A hand-held pipette rests on the index finger by a moulded hook. The hook is cored from above, and this part closes the opening.

- Datum: the plunger's axis and the floor of the hollow. x runs toward the hook's tip, z up, in mm.
- The bed follows (x, z) = (10.4, 3.8), (20.3, 4.6), (28.3, 1.9), (32.7, -2.6), (34.2, -5.4). It is 13.2 mm wide at the root, with 2 mm corners, and 9.2 mm at the tip, and lies 0.7 to 1 mm below the hook's crest.
- The hollow is centred at x = 18.3, 12 mm along x and 9.8 mm across, with 2 mm corners. Each long side has at its middle a groove 0.3 mm deep and 4.2 mm long, at full depth from z = 0.9 to 1.3.
- Stand no more than 1.5 mm above the crest.
- Go on with one push from above, and stay on when wiped with 70% ethanol.
- 20,000 a year.

This is a cover that carries no load, but it has to snap in and stand ethanol. PP does both, and injection moulding gives the curved strip and its fastening in one piece.

The strip is about 1.6 mm thick and follows the bed. It is 0.1 mm smaller than the recess at each side, so it drops in freely.

A skirt of 11.9 x 9.7 mm locates it in the hollow with 0.05 mm to spare at each side. The skirt stops 0.4 mm above the floor, so the strip lands on its bed first.

Two beads, 4 mm long, reach 0.3 mm into the grooves. They sit at the middle of the skirt's long sides, where the 1 mm wall can bow inward as they pass. Their lower faces are ramps that push the wall in. Their upper faces slope by only 18°, so they hold against lifting.

CAD program (FreeCAD, mm):

```python
"""Hook inlay.

x = 0 is the plunger's axis, as in the brief, but here x runs away from the hook's tip,
so the inlay lies at negative x. The floor of the hollow is at z = 119.8.
"""

import math

import FreeCAD as App
import Part
from FreeCAD import Vector

DRAFT = 0.6
bead = 0.3
step_z = 103.6
inlay_face = [(-10.4, 125.2), (-20.5, 126), (-29.2, 123), (-33.9, 118.2), (-35.9, 114.4)]
inlay_bed = [(-10.4, 123.6), (-20.3, 124.4), (-28.3, 121.7), (-32.7, 117.2), (-34.2, 114.4)]
inlay_widths = (13, 8.6)
hollow_x = -18.3
hollow_size = (12, 9.8)
skirt_z = 120.2
skirt_bead_z = 120.8


def spline(points):
    """A curve through (x, z) points in the XZ plane."""
    curve = Part.BSplineCurve()
    curve.interpolate([Vector(x, 0, z) for x, z in points])
    return curve.toShape()


def rounded_rectangle(width, depth, radius, z):
    """A level outline around the middle of the hollow."""
    x, y = width / 2 - radius, depth / 2 - radius
    corners = [(x, y, 0), (-x, y, 90), (-x, -y, 180), (x, -y, 270)]
    arcs = [Part.makeCircle(radius, Vector(hollow_x + cx, cy, z), Vector(0, 0, 1), start, start + 90)
            for cx, cy, start in corners]
    edges = []
    for arc, following in zip(arcs, arcs[1:] + arcs[:1]):
        edges += [arc, Part.makeLine(arc.Vertexes[-1].Point, following.Vertexes[0].Point)]
    return Part.Wire(edges)


def inlay_form(play, cover):
    """What lies on the inlay's bed, up to the curve given."""
    (root_w, tip_w), root_x, tip_x = inlay_widths, inlay_face[0][0], inlay_face[-1][0]
    bed = spline(inlay_bed)
    profile = Part.Face(Part.Wire([
        bed,
        Part.makeLine(bed.Vertexes[-1].Point, cover.Vertexes[-1].Point),
        cover,
        Part.makeLine(cover.Vertexes[0].Point, bed.Vertexes[0].Point),
    ]))
    form = profile.extrude(Vector(0, -root_w, 0)).fuse(profile.extrude(Vector(0, root_w, 0)))

    middle = (root_x + tip_x) / 2 - 0.6
    length = root_x - tip_x + 1 + 2 * play
    x1, x2 = middle - length / 2, middle + length / 2
    y2 = root_w / 2 + play
    y1 = y2 - length * math.tan(math.radians((root_w - tip_w) * 1.1))
    corners = [(x1, -y1), (x2, -y2), (x2, y2), (x1, y1), (x1, -y1)]
    plan = Part.Face(Part.makePolygon([Vector(x, y, step_z) for x, y in corners]))
    block = plan.extrude(Vector(0, 0, 40))
    root_edges = [e for e in block.Edges
                  if e.BoundBox.ZLength > 39 and e.CenterOfMass.x > x2 - 0.01]
    return form.common(block.makeFillet(2, root_edges))


def skirt_beads(play):
    """A bead along each side of the inlay's skirt, or its groove."""
    side = hollow_size[1] / 2
    points = [(side - 0.6, skirt_z - play), (side - 0.1, skirt_z - play), (side + bead, skirt_bead_z - play),
              (side + bead, skirt_bead_z + 0.2 + play), (side - 0.6, skirt_bead_z + 0.5 + play)]
    start_x = hollow_x - 2 - play
    profile = Part.makePolygon([Vector(start_x, y, z) for y, z in points + points[:1]])
    one = Part.Face(profile).extrude(Vector(2 * (2 + play), 0, 0))
    return [one, one.mirror(Vector(0, 0, 0), Vector(0, 1, 0))]


(width, depth), top = hollow_size, inlay_bed[1][1] + 0.3
taper = (top - skirt_z) * math.tan(math.radians(DRAFT))

# The skirt's wall gets thinner from both sides towards its lower edge
outside = Part.makeLoft([
    rounded_rectangle(width - 0.1, depth - 0.1, 2, top),
    rounded_rectangle(width - 0.1 - 2 * taper, depth - 0.1 - 2 * taper, 2 - taper, skirt_z),
], True, True)
inside = Part.makeLoft([
    rounded_rectangle(width - 2.2, depth - 2.2, 1, top),
    rounded_rectangle(width - 2.2 + 2 * taper, depth - 2.2 + 2 * taper, 1 + taper, skirt_z),
], True, True)
skirt = outside.cut(inside)

inlay = skirt.multiFuse(skirt_beads(0)).removeSplitter()
inlay = inlay.fuse(inlay_form(0, spline(inlay_face))).removeSplitter()

result = inlay
Part.show(result)
```
